A drone's cargo hook turns on an axle between two side plates, 6 mm apart. Design the plate; both are alike, 40 a year. Datum is the axle's centre, y to the rear, z up.

- The steel axle, 6 mm, turns in the plate.
- The load's ring, 5 mm wire, rests on the hook 12.5 mm below the axle. Its wire crosses both plates and drops out downward when the hook opens.
- A 3 mm drive pin crosses one of the plates on an 11 mm radius, swinging clockwise from −145° through 70°.
- The hanger above has M4 holes at (−27, 55) and (14, 55); its flange is at z 66.
- A cover is held by M3 screws at (−32, 34) and (−18, 34). From z 22 to 42 its wall stands at y −10.

The hook carries up to 150 N. Outdoors.

Each plate takes half the load, 75 N. The cover's wall forces a neck 26 mm wide, offset about 25 mm from the hook. With the two screw holes taken out, 3 mm of 6061-T6 sees about 9 MPa there, so 3 mm is chosen as a bearing width for the axle rather than for strength.

The ring's slot is 7 mm wide, 1 mm clear on each side of the wire. It is open at the bottom and ends 6 mm under the axle's centre, which leaves 3 mm of metal below the hole. The drive pin runs in a curved slot 3.8 mm wide and 74° long, so the slot never stops the hook.

The outline is laser-cut. The axle's hole is drilled and reamed to 6.05 mm in a jig, since a laser edge is too rough to run on. The plate is anodised.

The model, in build123d:

```python
"""Release cheek, drawn flat: x here is the brief's y, and y its z. The axle's centre is at (308, 248), not at the origin."""

from build123d import *

M3_HOLE = 3.4
M4_HOLE = 4.5
HOOK_Y = 308
HOOK_Z = 248
HOOK_TURN = 70
HOOK_OUT = 19
AXLE_D = 6
AXLE_HOLE = 6.05
DRIVE_D = 3
DRIVE_R = 11
DRIVE_ANGLE = -145
CHEEK_T = 3
RING_SLOT = 7
CHEEK = [(270, 313), (333, 313), (333, 293), (296, 293), (296, 266), (320, 259), (323, 238), (317, 231), (297, 231), (289, 240), (270, 272)]
CHEEK_BOLTS, LID_SCREWS = ((281, 303), (322, 303)), ((276, 282), (290, 282))

with BuildPart() as cheek:
    with BuildSketch() as outline:
        Polygon(*CHEEK[::-1], align=None)
        fillet(outline.vertices(), 2)
        with Locations((HOOK_Y, HOOK_Z - HOOK_OUT)):
            SlotOverall(2 * (HOOK_OUT - AXLE_D / 2 - 3), RING_SLOT, rotation=90, mode=Mode.SUBTRACT)  # for the load's ring
        with BuildLine(mode=Mode.PRIVATE) as way:
            CenterArc((HOOK_Y, HOOK_Z), DRIVE_R, DRIVE_ANGLE + 2, -HOOK_TURN - 4)
        SlotArc(way.wire(), DRIVE_D + 0.8, mode=Mode.SUBTRACT)
    extrude(amount=CHEEK_T)
    for d, spots in ((AXLE_HOLE, [(HOOK_Y, HOOK_Z)]), (M4_HOLE, CHEEK_BOLTS), (M3_HOLE, LID_SCREWS)):
        with Locations(*spots):
            Hole(d / 2)

result = cheek.part
```
